A sprue picker's pedestal has a curved back, behind which its cables and air lines are joined. This part closes that wiring room. Sizes are from the centre of the back's curve, and angles from the horizontal.

- Two side plates, 126 mm apart and 12 mm thick, have curved edges of 280 mm radius. Each has a ledge at 275 mm radius, 9 mm wide, from 32.9° to 88.7°.
- At the top, a plate's face stands 6 mm out from the centre. At the bottom, another cover ends 230 mm out and 154 mm up.
- A vertical conduit fitting, up to 39 mm across, stands midway between the plates, 31 mm out, from 264 to 300 mm up. It passes through the cover's surface.
- A fitter must be able to take the cover off with the conduit still connected.
- Oil mist and knocks are usual. 150 a year.

The cover carries nothing but knocks, so it is 2 mm 5052 aluminium sheet, laser-cut, rolled to 275 mm inside radius and powder-coated.

It is 143.4 mm wide, which leaves 0.3 mm a side between the outer walls of the ledges. Its outer face lies 3 mm below the plates' edges, so a knock from anything broad and flat meets the plates first. A corner, or a thing narrower than the 144 mm between the ledges' outer walls, can still strike the sheet. It spans 35.5° to 87.5° and stays about 6 mm clear of the neighbours at both ends.

The conduit fitting decides the top edge. A closed hole would trap the cover on the conduit, so I cut an open notch, 46 mm wide and 43 mm deep with a round end. It leaves 3.5 mm on each side of the fitting, and the cover draws away backwards.

Six M3 screws hold it, three along each ledge at 40°, 62° and 84°. All of them are reached from outside.

CAD program (CadQuery, mm):

```python
"""Outer panel. x runs across the plates, y outward and z up; the centre of the back's curve is at y 92, z 292, and the middle between the plates at x -75."""

import math
import cadquery as cq

PLATE = 12
PED_W = 150
PED_MID, PED_IN = -PED_W / 2, PED_W - 2 * PLATE
OUTER_C = (92, 292)
OUTER_R = 280
SHEET = 2
PANEL_SET = 3
REBATE, ARC_SCREW_ANGLES = 9, (40, 62, 84)  # the ledges' width, and the screws' angles along them
OUTER_SPAN = (35.5, 87.5)
PANEL_NOTCH = (46, 43)
SCREW_HOLE = 3.4  # clearance for M3


def arm(r, angle, centre=(0, 0)):
    return centre[0] + r * math.cos(math.radians(angle)), centre[1] + r * math.sin(math.radians(angle))


def sector(r0, r1, span, centre=(0, 0)):
    inner, outer = [[arm(r, t, centre) for t in (span[0], sum(span) / 2, span[1])] for r in (r0, r1)]
    return (
        cq.Workplane("YZ", origin=(PED_MID, 0, 0))
        .moveTo(*outer[0])
        .threePointArc(outer[1], outer[2])
        .lineTo(*inner[2])
        .threePointArc(inner[1], inner[0])
        .close()
    )


def tangent_plane(r, angle):
    """A workplane on the curve at this radius and angle, x across the plates and the normal outward."""
    return cq.Workplane(cq.Plane(origin=(PED_MID, *arm(r, angle, OUTER_C)), xDir=(1, 0, 0), normal=(0, *arm(1, angle))))


OUTER_W = PED_IN + 2 * REBATE - 0.6

r = OUTER_R - PANEL_SET - SHEET
panel = sector(r, r + SHEET, OUTER_SPAN, OUTER_C).extrude(OUTER_W / 2, both=True)

# notch for the conduit's fitting
notch = tangent_plane(r, OUTER_SPAN[1]).slot2D(2 * PANEL_NOTCH[1], PANEL_NOTCH[0], 90).extrude(10, both=True)
panel = panel.cut(notch)

for a in ARC_SCREW_ANGLES:
    holes = (
        tangent_plane(r - 1, a)
        .pushPoints([(s * (PED_IN + REBATE) / 2, 0) for s in (-1, 1)])
        .circle(SCREW_HOLE / 2)
        .extrude(SHEET + 2)
    )
    panel = panel.cut(holes)

result = panel
```
